In an air-driven drum pump, this part joins the long suction tube to the cast aluminium body above it.

Datum: the body's lower face, 60 mm in diameter; heights are upward into the body.
- Body: an M42 × 1.5 internal thread from 5 to 16 mm, and below it a 42.4 mm sealing bore for a 39 × 1.8 mm O-ring.
- Suction tube: 30 mm bore, M35 × 1.5 external thread 15 mm long, then a plain nose 33 mm across and 3 mm long.
- Both threads are set in anaerobic compound. It locks them, and it is the only seal on the tube's thread.
- A fixed sleeve, 26 mm in diameter, hangs down through the middle. Up to 18 L/min of oil rises around it.
- Oil pressure is 25 bar, with surges to 50 bar.
- A rubber ring of 59 mm outside diameter bears on the underside.
- Fitters tighten it with ordinary hand tools. It is in plain view.
- One per pump, 3,000 a year.

One turned ring does the whole job: a flange with a socket for the tube below, and a threaded nipple for the body above.

The flange is 59 mm across, just inside the body's 60 mm, and 14 mm thick, which gives the tube's thread 14 mm of hold. The tube's nose stops on a shoulder 3 mm above the datum. From there the bore is 30 mm, like the tube's, so the oil keeps the same ring-shaped way round the sleeve.

On the nipple a 42.3 mm land leaves only 0.05 mm a side behind the O-ring. Then comes a 39.6 mm groove for the O-ring, and then the thread. The ring has 1.4 mm for its 1.8 mm cord, a squeeze of 22%.

At 50 bar the body's thread holds 1,405 mm² × 5 MPa = 7.0 kN. Free-cutting steel carries this easily and turns fast. Two 6 mm holes in the rim take a hook spanner, so the flange stays round. Chrome finishes the visible rim.

The model, in FreeCAD:

```python
"""Tube union."""

import FreeCAD as App
import Part
from FreeCAD import Vector

OIL_BORE = 30
UNION_D = 59
UNION_H = 14
TUBE_D = 35
UNION_THREAD = 42
TUBE_TOP = 3
NIPPLE_L = 15
RING_Z = 3.3
SPANNER_HOLE = (6, 5)

# (diameter, z) corners
outside = [
    (UNION_D - 1, -UNION_H),
    (UNION_D, -UNION_H + 0.5),
    (UNION_D, 0),
    # the nipple: pilot, ring groove and thread
    (UNION_THREAD + 0.3, 0),
    (UNION_THREAD + 0.3, RING_Z - 1.3),
    (UNION_THREAD - 2.4, RING_Z - 1.3),
    (UNION_THREAD - 2.4, RING_Z + 1.3),
    (UNION_THREAD, RING_Z + 1.3),
    (UNION_THREAD, NIPPLE_L - 1),
    (UNION_THREAD - 2, NIPPLE_L),
]
inside = [
    (TUBE_D, -UNION_H),
    (TUBE_D, TUBE_TOP - 2.5),
    (TUBE_D - 1.5, TUBE_TOP - 2.5),
    (TUBE_D - 1.5, TUBE_TOP),
    (OIL_BORE, TUBE_TOP),
    (OIL_BORE, NIPPLE_L),
]

points = [Vector(d / 2, 0, z) for d, z in outside + inside[::-1]]
profile = Part.Face(Part.makePolygon(points + points[:1]))
union = profile.revolve(Vector(0, 0, 0), Vector(0, 0, 1), 360)

# for a hook spanner
spanner_hole = Part.makeCylinder(
    SPANNER_HOLE[0] / 2,
    SPANNER_HOLE[1] + 1,
    Vector(UNION_D / 2 - SPANNER_HOLE[1], 0, -UNION_H / 2),
    Vector(1, 0, 0),
)

result = union.cut(spanner_hole).cut(
    spanner_hole.mirror(Vector(0, 0, 0), Vector(1, 0, 0))
)
Part.show(result)
```
